Each side of a prosthetic knee has a plastic cap over the end of its axle, and water must not get in under it. We need the seal between cap and frame: 3,000 a year, two per knee, preferably the same part left and right.

All positions are from the axle's centre, on the flat machined face of the frame, and are given with the cap's small end down; in the knee that end points 30 degrees forward. The cap's outline is a 37 mm circle joined by tangents to a 13 mm circle centred 23 mm below it. Its rim is 1.2 mm wide and stops 0.4 mm short of the frame. Two M3 screws hold it, 14 mm to the left and right, in bosses 8 mm across that end level with the rim. The cap is of PC-ABS, 4.6 mm high, with walls of 1.2 mm. A needle bearing of 22 mm outside diameter ends flush with the face; the 16 mm axle turns in it. One cap also houses the knee's angle sensor; on that side a cable bush with a 10 mm flange sits at the centre of the small circle. Bearing grease may reach the seal.

Grease and splashes point to NBR, and a flat static joint to a die-cut sheet. The sheet is 0.5 mm thick; near its screws the cap presses it to 0.4 mm, a squeeze of 20 percent under the narrow rim.

The cap's small end gets no such squeeze. That would take about 1 MPa, or 1.2 N per millimetre of rim: 85 N on the 71 mm of rim below the screws, which would bend the end of the cap away by 1.4 to 2.5 mm, depending on how firmly the screws hold it. The cap gives way before the rubber does, so the sheet alone doesn't keep water out there. Both its faces therefore get a film of neutral-cure silicone sealant, as wide as the rim and all the way round, when the cap goes on. It fills the joint and sticks, so it needs no such squeeze. It is an alkoxy type, as oxime types can crack the PC-ABS. Cap, sheet and frame are wiped free of grease first, and the film cures for a day before the knee may get wet. A cap that has been taken off goes back on with a new gasket and new sealant. The film is laid on at assembly, so the model below is the sheet alone.

The outside follows the cap. The middle hole is 20 mm: it clears the turning axle by 2 mm all round, yet laps the bearing's edge by 1 mm, so the joint between bearing and frame is covered too. Only the screw bosses press the sheet there, on about 5 mm of the edge each, so it doesn't seal that joint; the water has to be stopped under the rim. A 10 mm hole lets the cable bush's flange through, and the screws pass through 3.2 mm holes. The bosses press the sheet round these, which stops water that creeps in along a screw.

The shape is symmetrical about the line through both circles, so one die serves both sides. On the side without a cable, the 10 mm hole simply lies over solid metal inside the rim.

The part in build123d (millimetres):

```python
"""Cap gasket. It keeps water from the bearing's outer end and from the angle sensor.
It is fitted with a film of alkoxy silicone sealant on both faces, all the way round under the cap's rim."""

from math import radians, sqrt, tan
from build123d import *

UP = (0, 0, 1)
M3 = (3, 0.5)
CHEEK_D = 37
CAP_LOBE = 23
CAP_LOBE_D = 13
CAP_SCREW_R = 14
GASKET_THICK = 0.5
GASKET_HOLE = 20
LEAD_BUSH_FLANGE = (10, 0.8)
CAP_SCREWS = [(-CAP_SCREW_R, 0), (CAP_SCREW_R, 0)]


def stud(at, along, d, length, draft=0.0):
    """A round solid from a point; with draft it narrows toward its far end."""
    place = Plane(at, z_dir=along)
    return Solid.make_cone(d / 2, d / 2 - length * tan(radians(draft)), length, place) if draft else Solid.make_cylinder(d / 2, length, place)


def drilled(at, along, d, depth, point=0):
    """A hole, full size to its depth; it ends flat, or in a drill's point of this angle."""
    add(stud(at, along, d, depth), mode=Mode.SUBTRACT)
    if point:
        end = Vector(at) + Vector(along).normalized() * depth
        add(Solid.make_cone(d / 2, 0, d / 2 / tan(radians(point / 2)), Plane(end, z_dir=along)), mode=Mode.SUBTRACT)


def lobed(d, lobe_d, lobes, grow=0.0):
    """A circle drawn out along y to one or two smaller ones."""
    r, small = d / 2 + grow, lobe_d / 2 + grow
    with BuildSketch() as outline:
        Circle(r)
        for y in lobes:
            s = (r - small) / y
            c = sqrt(1 - s * s)
            corners = [(-r * c, r * s), (r * c, r * s), (small * c, y + small * s), (-small * c, y + small * s)]
            Polygon(*corners[::1 if y > 0 else -1], align=None)
            with Locations((0, y)):
                Circle(small)
    return outline.sketch.face()


def cap_outline(grow):
    return lobed(CHEEK_D, CAP_LOBE_D, [-CAP_LOBE], grow)


def gasket_holes():
    """Size and place of the holes for the axle, the lead bush and the screws."""
    return [(GASKET_HOLE, (0, 0)), (LEAD_BUSH_FLANGE[0], (0, -CAP_LOBE)), *((M3[0] + 0.2, at) for at in CAP_SCREWS)]


with BuildPart() as gasket:
    extrude(cap_outline(0), amount=GASKET_THICK, dir=UP)
    for d, at in gasket_holes():
        drilled((*at, 0), UP, d, GASKET_THICK)

result = gasket.part
```
